- Job: closes the front of a stepper motor, bolts it to the machine and centres the rotor in the stator. The air gap is only 0.08 mm.
- Datum: mounting face, on the shaft's axis; depths run rearward.
- Machine: pilot 38.1 across, 1.6 high; four M5 screws on a 47.14 square, heads 8.5 across, driven from behind.
- Stator stack: face at 10.5, bore 35 ± 0.005, outline 56.4 square with corners cut back 9.3.
- Four M3 screws clamp the stack, at (25, 15.7) and every 90 degrees. Heads 5.6 × 2.4 must lie below the mounting face.
- Bearing: 22 × 7, from 0.5 to 7.5; its 12.5 inner ring turns with the 8 mm shaft.
- Coil ends: forward to 6.1, between radius 18.4 and an octagon 51.4 across flats.
- Rotor: starts at 12.9.
- Bearing load: 260 N across, 62 N forward.
- Lathe: 0.007 either way on the bearing seat, 0.008 on the spigot; common axis within 0.02.
- 100,000 a year.

The rotor's centring rules this piece. A spigot of 34.99 enters the stator bore and a seat of 22.01 takes the bearing. Both are turned in one clamping, so their axes share the 0.02 zone. The spigot is 1.8 long and stops 0.6 before the rotor.

The rest is an aluminium die casting, which suits 100,000 a year. The outside has 1 degree of draft, the coil hollow 2 and the groove round the bearing boss 3. The hollow is 7 deep, which leaves 2.6 in front of the coil ends and a floor mostly 3.5 thick.

A relief of 0.3 beside the spigot keeps the hub off the stack, so only the outer rim bears. The bearing's outer ring stops on a shoulder; a recess 18 across and 0.5 deep frees the inner ring. Pockets 2.7 deep sink the screw heads by 0.3. The flange is 5 thick, and behind it the corners are cut back like the stack's for the M5 heads.

CAD program (CadQuery, mm):

```python
"""Front bell. z = 0 is the rim that bears on the stator stack, 10.5 behind the mounting face; z runs rearward."""

from math import cos, radians, tan
import cadquery as cq

FRAME = 56.4
RELIEF, RELIEF_R, SHOULDER_R = 9.3, 5, 2  # corner reliefs behind the mounting holes
FRONT_L = 10.5
TIE_X, TIE_Y, TIE_HOLE = 25, 15.7, 3.4
FLANGE_T, FLANGE_R = 5, 3.5
MOUNT_PITCH, MOUNT_HOLE = 47.14, 5.1
PILOT_D, PILOT_H = 38.1, 1.6
UNDERCUT_W, UNDERCUT_DEPTH = 1.5, 0.2  # relief round the pilot's foot
FRONT_HOLE = 12
POCKET_W, POCKET_DEPTH = 6.8, 2.7
LEAD_IN, EDGE_BREAK = 0.3, 0.3
POLES = 8
BORE = 35
BEARING_D = 22
FRONT_DRAFT = 1
ROOM_DRAFT = 2
CORE_DRAFT = 3
ROOM, ROOM_R, CAST_R = 26.2, 2, 0.8  # octagonal room for the coil ends
FRONT_ROOM_DEPTH = 7
SPIGOT_D, SPIGOT_H, SPIGOT_FREE = BORE - 0.01, 1.8, 0.3
HUB_D, GROOVE_D, BOSS_D, GROOVE_DEPTH = 35.8, 31.8, 26.2, 7.5
SEAT_D = BEARING_D + 0.01  # within H7: the outer rings slide
FRONT_SEAT_MOUTH, FRONT_SEAT_DEPTH = 2.5, 10
RING_CLEAR_D, RING_CLEAR_H = 18, 0.5  # frees the front bearing's inner ring
POLE_ANGLE = 360 / POLES
TIES = [(TIE_X, TIE_Y), (-TIE_Y, TIE_X), (-TIE_X, -TIE_Y), (TIE_Y, -TIE_X)]


def slope(depth, angle):
    return depth * tan(radians(angle))


def frame_outline():
    """The square with relieved corners that stack and bells share."""
    return (
        cq.Sketch()
        .rect(FRAME, FRAME)
        .rarray(FRAME, FRAME, 2, 2)
        .rect(2 * RELIEF, 2 * RELIEF, mode="s")
        .reset()
        .vertices("not (<X or >X or <Y or >Y)")
        .fillet(RELIEF_R)
        .reset()
        .vertices("<X or >X or <Y or >Y")
        .fillet(SHOULDER_R)
        .reset()
    )


def octagon(half_width, corner):
    return (
        cq.Sketch()
        .regularPolygon(half_width / cos(radians(POLE_ANGLE / 2)), POLES, POLE_ANGLE / 2)
        .vertices()
        .fillet(corner)
        .reset()
    )


def coil_room(depth):
    """The cast hollow of a bell, between its wall and its hub."""
    hub = cq.Solid.makeCone(HUB_D / 2 + slope(depth, ROOM_DRAFT), HUB_D / 2, depth, cq.Vector(0, 0, -depth))
    return (
        cq.Workplane("XY")
        .placeSketch(octagon(ROOM, ROOM_R))
        .extrude(-depth, taper=ROOM_DRAFT)
        .cut(cq.Workplane(obj=hub))
        .edges("<Z")
        .fillet(CAST_R)
    )


def hub_hollow(seat_mouth):
    """The cored groove between spigot ring and bearing boss, and the room over the boss."""
    section = (
        cq.Sketch()
        .polygon([
            (0, SPIGOT_H),
            (0, -seat_mouth),
            (BOSS_D / 2, -seat_mouth),
            (BOSS_D / 2 + slope(GROOVE_DEPTH - seat_mouth, CORE_DRAFT), -GROOVE_DEPTH),
            (GROOVE_D / 2 - slope(GROOVE_DEPTH + SPIGOT_H, CORE_DRAFT), -GROOVE_DEPTH),
            (GROOVE_D / 2, SPIGOT_H),
            (0, SPIGOT_H),
        ])
        .vertices("<Y")
        .fillet(CAST_R)
        .reset()
    )
    return cq.Workplane("XZ").placeSketch(section).revolve(360, (0, 0, 0), (0, 1, 0))


def spigot():
    """Centres a bell in the stator's bore."""
    return cq.Workplane("XY").circle(SPIGOT_D / 2).extrude(SPIGOT_H).edges(">Z").chamfer(LEAD_IN)


def spigot_relief():
    """Keeps the hub's shoulder off the teeth, so that only the rim bears on the stack."""
    return cq.Workplane("XY").circle(HUB_D / 2 + 1).circle(SPIGOT_D / 2).extrude(-SPIGOT_FREE)


def bearing_seat(mouth, depth):
    return (
        cq.Workplane("XZ")
        .polyline([
            (0, -mouth),
            (0, -depth),
            (SEAT_D / 2, -depth),
            (SEAT_D / 2, -mouth - LEAD_IN),
            (SEAT_D / 2 + LEAD_IN, -mouth),
        ])
        .close()
        .revolve(360, (0, 0, 0), (0, 1, 0))
    )


def screw_pocket():
    """Seat for a tie screw's head, open to the flange's edge."""
    return (
        cq.Workplane("XY", origin=(TIE_X + POCKET_W / 2, TIE_Y, -FRONT_L))
        .slot2D(2 * POCKET_W, POCKET_W)
        .extrude(POCKET_DEPTH, taper=CORE_DRAFT)
        .edges(">Z")
        .fillet(0.45)
    )


def front_bell_body():
    flange = cq.Sketch().rect(FRAME, FRAME).vertices().fillet(FLANGE_R).reset()
    frame = face.placeSketch(frame_outline()).extrude(FRONT_L, taper=FRONT_DRAFT)
    return face.placeSketch(flange).extrude(FLANGE_T, taper=FRONT_DRAFT).union(frame)


face = cq.Workplane("XY", origin=(0, 0, -FRONT_L))
pilot = (
    cq.Workplane("XY", origin=(0, 0, -FRONT_L))
    .circle(PILOT_D / 2)
    .extrude(-PILOT_H)
    .edges("<Z")
    .chamfer(LEAD_IN)
)
undercut = (
    cq.Workplane("XY", origin=(0, 0, -FRONT_L))
    .circle(PILOT_D / 2 + UNDERCUT_W)
    .circle(PILOT_D / 2)
    .extrude(UNDERCUT_DEPTH)
)

bell = front_bell_body().edges("<Z").chamfer(EDGE_BREAK).union(pilot).cut(undercut).union(spigot())
for i in range(4):
    bell = bell.cut(screw_pocket().rotate((0, 0, 0), (0, 0, 1), 90 * i))
bell = (
    bell.cut(coil_room(FRONT_ROOM_DEPTH))
    .cut(hub_hollow(FRONT_SEAT_MOUTH))
    .cut(spigot_relief())
    .cut(bearing_seat(FRONT_SEAT_MOUTH, FRONT_SEAT_DEPTH))
)
bell = (
    bell.copyWorkplane(cq.Workplane("XY"))
    .pushPoints([(0, 0)])
    .hole(RING_CLEAR_D, FRONT_SEAT_DEPTH + RING_CLEAR_H)
    .pushPoints([(0, 0)])
    .hole(FRONT_HOLE)
    .pushPoints(TIES)
    .hole(TIE_HOLE)
)
bell = (
    bell.copyWorkplane(cq.Workplane(cq.Plane((0, 0, -FRONT_L), (1, 0, 0), (0, 0, -1))))
    .rarray(MOUNT_PITCH, MOUNT_PITCH, 2, 2)
    .cskHole(MOUNT_HOLE, MOUNT_HOLE + 2 * EDGE_BREAK, 90)
)

result = bell
```
